The quadcopter's battery tray, a plywood sheet, hangs under a carbon tube 22 mm across. We need the lower piece that grips the tube and carries the tray, without drilling the tube.

Measure from the tube's axis. The tray's top face is 15 mm below. The upper piece of the grip has M3 threads 14.5 mm to each side, and its face stands 0.3 mm above the axis. The tray has 7 mm openings below those threads and a 3.4 mm hole 22 mm to the inboard side.

Tray, battery and electronics weigh up to 2 kg and pull 2.7 times as hard at full thrust: 53 N over four places, so 13 N here. Expect steady vibration. We need 40 a year.

The grip must stay tight under vibration, so its bolts should bear on metal only. I mill a 7 mm thick block from 6061-T6 and anodise it.

Its half bore has the tube's own 11 mm radius, and its upper face stops 0.3 mm below the axis. With the upper piece that leaves a 0.6 mm gap, so the bolts close on the tube before the halves meet. Below the tube, 4 mm of metal remains.

Two 3.4 mm holes pass the M3 bolts. Their heads sit in the tray's openings and bear on the aluminium, so the plywood can't creep and slacken them.

The tray gets its own M3 thread in an ear that lengthens the block by 7.5 mm on the inboard side. At 13 N the ear is hardly stressed; room round the thread sets its size, with 4.3 mm between it and the bolt hole.

The part in FreeCAD (millimetres):

```python
"""Spar clamp lower, drawn upside down: the tube's axis is the z axis, +y points down to the tray and -x inboard."""

import FreeCAD as App
import Part
from FreeCAD import Vector

TUBE_D = 22
DECK_GAP = 30
M3 = 3
M3_CLEAR = 3.4
CLAMP_W = 37
CLAMP_T = 7
CLAMP_BOLT_X = 14.5
CLAMP_EAR = 7.5
CLAMP_EAR_X = 22
CLAMP_GAP = 0.3  # each half stands this far off the split, so that the screws squeeze the tube
hole = M3_CLEAR
ear = CLAMP_EAR

part = Part.makeBox(
    CLAMP_W + ear, DECK_GAP / 2 - CLAMP_GAP, CLAMP_T,
    Vector(-CLAMP_W / 2 - ear, CLAMP_GAP, -CLAMP_T / 2),
)
part = part.makeFillet(1, [e for e in part.Edges if e.BoundBox.ZLength > CLAMP_T / 2])

cuts = [Part.makeCylinder(TUBE_D / 2, CLAMP_T + 2, Vector(0, 0, -CLAMP_T / 2 - 1))]
for x in (-CLAMP_BOLT_X, CLAMP_BOLT_X):
    cuts.append(Part.makeCylinder(hole / 2, DECK_GAP, Vector(x, 0, 0), Vector(0, 1, 0)))
if ear:
    cuts.append(Part.makeCylinder(M3 / 2, DECK_GAP, Vector(-CLAMP_EAR_X, 0, 0), Vector(0, 1, 0)))
for c in cuts:
    part = part.cut(c)

result = part
Part.show(result)
```
